Behind a toy's translucent chest button sit two white lamps and a rubber key, both on a circuit board. We need something between button and board that breaks up the lamps' light and passes the press to the key.

Datum: the key's centre on the board's front face, x across, y up, z toward the button. The key's top is 5 mm across with a 2.6 mm hollow. It stands at z 6 and should be pressed 0.3 mm at rest.

The button brings two 2.4 mm pins at x ±10, y 6.5, with shoulders facing the board at z 9. Two posts, 2.3 mm thick, pass at x ±9.5, y -7.5. Inside the button there is room to x ±17 at the key's height, and from y -11 to 10.5.

The button travels 2 mm; its own stops take hard pushes. 100,000 a year.

Light has to pass and scatter, and the same piece has to push, so it is a clear polycarbonate moulding.

The plate is 1.5 mm thick and seats on the pins' shoulders. Its outline is a hexagon, 22 by 19 mm, because a rectangle of that size would hit the two posts. The hexagon's sloping sides pass them with 1.3 mm to spare. The pins lie outside the hexagon, so two rounded ears reach out to them, with 2.48 mm holes that leave room for glue.

The front carries small four-sided pyramids, 0.6 mm high on a 2.6 mm pitch and turned 45 degrees. They split each lamp into many points. They are cut in the mould, so they add nothing to the piece's cost.

A 4.2 mm peg on the back ends at z 5.7, which gives the 0.3 mm preload. It is wider than the key's 2.6 mm hollow, so it presses on the rim and the hollow can take up the travel left after the key closes.

The part in build123d (millimetres):

```python
"""Diffuser. A faceted plate on the button's pins; the peg on its back presses the chest key.

The axes run as in the brief, but z = 0 is the plate's front face, 9 mm in front of the board.
BUTTON_PINS, KEY_Z, CHEST_BOARD_Y and DIFFUSER_Y are places in the whole toy, where z is up and y runs to the back.
"""

import math
from build123d import *

THIN = 1.5
DRAFT = 0.7
BUTTON_PINS = (10, 81.5)  # x, z
BUTTON_PIN_D = 2.4
KEY_Z = 75
DIFFUSER_SIZE, FACET = (22, 19), 2.6
CHEST_BOARD_Y = -20.5
DIFFUSER_Y = -29.5
KEY_HEIGHT = 6
KEY_PRELOAD = 0.3


def peg(root, tip, d, draft=DRAFT):
    """A round boss, pin or hole that is d across at its tip and grows toward its root."""
    way = Vector(tip) - Vector(root)
    place = Plane(root, z_dir=way)
    if not draft:
        return Solid.make_cylinder(d / 2, way.length, place)
    return Solid.make_cone(d / 2 + way.length * math.tan(math.radians(draft)), d / 2, way.length, place)


def hub(d, start, end):
    return peg((0, 0, start), (0, 0, end), d)


width, height = DIFFUSER_SIZE
pins = [(s * BUTTON_PINS[0], BUTTON_PINS[1] - KEY_Z) for s in (1, -1)]
corners = [(-width / 2, 0), (-width / 4, -height / 2), (width / 4, -height / 2),
           (width / 2, 0), (width / 4, height / 2), (-width / 4, height / 2)]
with BuildPart() as diffuser:
    with BuildSketch():
        Polygon(*corners, align=None)
        for x, y in pins:
            SlotCenterPoint((x * 0.7, y * 0.7), (x, y), BUTTON_PIN_D + 2.6)
        with Locations(*pins):
            Circle((BUTTON_PIN_D + 0.08) / 2, mode=Mode.SUBTRACT)
    extrude(amount=-THIN)
    facet = Solid.make_loft([Wire.make_polygon([Vector(r, 0, z).rotate(Axis.Z, 90 * k) for k in range(4)])
                             for r, z in ((FACET * 0.68, -0.1), (0.2, 0.6))], ruled=True)
    grid = [Vector(i * FACET, j * FACET).rotate(Axis.Z, 45) for i in range(-4, 5) for j in range(-4, 5)]
    add([Pos(p) * facet for p in grid if abs(p.Y) < height / 2 - 1.9 and abs(p.X) + abs(p.Y) * width / height / 2 < width / 2 - 1.7])
    add(hub(4.2, -1, DIFFUSER_Y - CHEST_BOARD_Y + KEY_HEIGHT - KEY_PRELOAD))

result = diffuser.part
```
